We need a bracket that holds the power supply and heater relay upright in a shaker's electrical bay. It is fixed to the bay's floor by two M8 cap screws, 234 mm apart, with 13 mm heads. They are tightened from above with a straight key, after the devices are on. Take the line through these screws as datum. Chamber insulation begins 71 mm to one side of it and the removable outer panel's bars 95 mm to the other; above the floor 450 mm is free.

The supply is 215 wide, 115 high and 30 mm thick, weighs 0.66 kg and has four M4 threads, 4 mm deep, on 150 x 50 mm. The relay is 60 x 45 x 23 mm with two M4 holes 47.6 mm apart. It gives off about 3 W and the supply 25 W, and both should shed heat through the bracket. Quantity: 400 a year.

An angle does the job: an upright 260 mm wide and 300 high, and a 56 mm foot for the two screws. I use 3.04 mm 5052 aluminium because it spreads the devices' heat and bends without cracking at a 3.5 mm inside radius. It stays uncoated, so the devices sit on bare metal.

The upright's back is 43 mm from the screw line. With 3 mm of sheet and 30 of supply, that leaves 10 mm from the supply's front to the screws' centres, so the 13 mm heads and a straight key pass in front of it. Some 28 mm stays free toward the insulation.

The supply is mounted low and the relay above it, with 50 mm between them. The supply's screws come through from the back before the bracket goes in. The blank is laser-cut with all its holes, then bent once.

The part in CadQuery (millimetres):

```python
"""Power panel. The line through the two M8 screws lies at x = 513, with its middle at y = 0; the bay's floor is at z = 298.04, and +x points to the outer panel."""

import cadquery as cq

SIDES = (-1, 1)
THICK = 3.04
THICK_R = 3.5
CLEAR = {3: 3.4, 4: 4.5, 5: 5.5, 6: 6.6, 8: 9}
BOTTOM = 295
BAY_Z = BOTTOM + THICK
PANEL_X, PANEL, PANEL_BOLTS = 470, (260, 300, 56), [(513, s * 117) for s in SIDES]
SUPPLY_AT, SUPPLY_HOLES, RELAY_AT, RELAY_PITCH = (0, 400), [(x, y) for x in (-75, 75) for y in (-25, 25)], (60, 530), 47.6

RELAY_HOLES = [(s * RELAY_PITCH / 2, 0) for s in SIDES]

x, z = PANEL_X + THICK, BAY_Z + THICK
panel = (
    cq.Workplane("XZ")
    .polyline([
        (PANEL_X, BAY_Z),
        (PANEL_X + PANEL[2], BAY_Z),
        (PANEL_X + PANEL[2], z),
        (x, z),
        (x, BAY_Z + PANEL[1]),
        (PANEL_X, BAY_Z + PANEL[1]),
    ])
    .close()
    .extrude(PANEL[0] / 2, both=True)
)
panel = panel.edges(cq.selectors.NearestToPointSelector((x, 0, z))).fillet(THICK_R)
panel = panel.edges("<X and <Z").fillet(THICK_R + THICK)

bolts = cq.Workplane("XY", origin=(0, 0, BAY_Z)).pushPoints(PANEL_BOLTS).circle(CLEAR[8] / 2).extrude(THICK)
supply = cq.Workplane("YZ", origin=(PANEL_X, *SUPPLY_AT)).pushPoints(SUPPLY_HOLES).circle(CLEAR[4] / 2).extrude(THICK)
relay = cq.Workplane("YZ", origin=(PANEL_X, *RELAY_AT)).pushPoints(RELAY_HOLES).circle(CLEAR[4] / 2).extrude(THICK)

result = panel.cut(bolts).cut(supply).cut(relay)
```
